The last gear in a floor robot's wheel drive sits on the wheel's own axle and must turn it without slipping. Distances run along the axle from its locating collar.

- Axle: steel, 5 mm, knurled, from the 6.2 mm collar to its end at 4.5 mm; the last 0.5 mm is bevelled.
- Driving pinion: 13 teeth, module 0.6, 20 degrees, +0.3 profile shift, spanning -0.5 to 4.5 mm, on centres of 18.6 mm.
- Reduction of this stage: 49:13.
- The gearbox cover is at 5 mm; another large gear turns 0.5 mm behind the collar's face.
- Torque: 0.35 N m running, 0.6 peak, in both directions, at 80 rpm.
- It is fitted once and never removed.
- Two per robot, 600,000 a year.

What decides this gear is the grip on its axle. At 0.6 N m the knurl carries 0.6 / 0.0025 = 240 N. The gear is simply pressed on: the bore is 4.92 mm for a 5 mm knurl, with a 0.3 mm chamfer at the mouth to start it straight.

That fit is too light. The ridges push on the acetal only as deep as they bite, which is at most 0.04 mm. A straight knurl of 0.5 mm pitch has 31 ridges, and between the bore's chamfer and the axle's bevel they grip over 3.7 mm. That is 31 x 0.04 x 3.7 = 4.6 mm², or 52 MPa at the peak and 30 MPa running. Acetal yields at about 65 MPa and creeps well below that, and the friction of the fit fades as it relaxes, so with torque in both directions the gear as drawn is likely to work loose. Before it is made, the bore must come down to 4.8 mm. The ridges can then bite 0.1 mm, on 11.5 mm², which brings the load to 21 MPa at the peak and 12 MPa running. With that bore, no key or screw is needed.

The bore uses all 4.5 mm of axle, and the teeth are equally wide. That leaves 0.5 mm to the cover. The gear has 49 teeth, shifted in by 0.3 to suit the pinion's shift on 18.6 mm centres.

Moulded solid, so thick a disc would sink and pull its rim out of round. A ring 2.3 mm deep, from 10 to 24 mm diameter, leaves a 2.2 mm web. The 10 mm hub inside it keeps 2.5 mm of wall round the press fit.

The model, in CadQuery:

```python
"""Axle gear."""

import math
import cadquery as cq


def sin(a):
    return math.sin(math.radians(a))


def cos(a):
    return math.cos(math.radians(a))


def tan(a):
    return math.tan(math.radians(a))


def polar(r, angle):
    return (r * cos(angle), r * sin(angle))


TIGHT = 0.08
LEAD_IN = 0.3  # chamfer at the mouth of seats and bores
SHIFT = 0.3
HEAVY = 0.6
GEAR = 49
AXLE_D = 5
LEVEL_STEP = 4.5


def flank(module, count, shift, play):
    """Points (radius, angle from the tooth's middle) up one flank of a tooth."""
    pitch = module * count / 2
    base, root, tip = pitch * cos(20), pitch - module * (1.25 - shift), pitch + module * (0.9 + shift)
    involute = lambda r: math.tan(math.acos(base / r)) - math.acos(base / r)
    half = lambda r: math.degrees((module * (math.pi / 2 + 2 * shift * tan(20)) - play) / (2 * pitch) + involute(pitch) - involute(r))
    low = max(base, root)
    middle = 0.6 * low + 0.4 * tip
    return [(root, half(low)), (middle, half(middle)), (tip, half(tip))]


def teeth(module, count, shift=0, play=0.06):
    """A spur gear's outline with a tooth on +x."""
    (root, root_a), (middle, middle_a), (tip, tip_a) = flank(module, count, shift, play)
    step = 360 / count
    outline = cq.Workplane("XY").moveTo(*polar(root, -root_a))
    for k in range(count):
        a = k * step
        outline = (
            outline
            .threePointArc(polar(middle, a - middle_a), polar(tip, a - tip_a))
            .lineTo(*polar(tip, a + tip_a))
            .threePointArc(polar(middle, a + middle_a), polar(root, a + root_a))
            .lineTo(*polar(root, a + step - root_a))
        )
    return outline.close()


def dish(outer, inner, z0, z1):
    """A ring-shaped recess that keeps a gear's web and rim even."""
    return (
        cq.Workplane("XZ")
        .polyline([(inner / 2, z0), (outer / 2, z0), (outer / 2 - 0.3, z1), (inner / 2 + 0.3, z1)])
        .close()
        .revolve(360, (0, 0, 0), (0, 1, 0))
    )


bore = AXLE_D - TIGHT

result = (
    teeth(HEAVY, GEAR, -SHIFT)
    .extrude(LEVEL_STEP)
    .cut(dish(24, 10, LEVEL_STEP, 2.2))
    .faces("<Z")
    .workplane(origin=(0, 0, 0))
    .cskHole(bore, bore + 2 * LEAD_IN, 90)
)
```
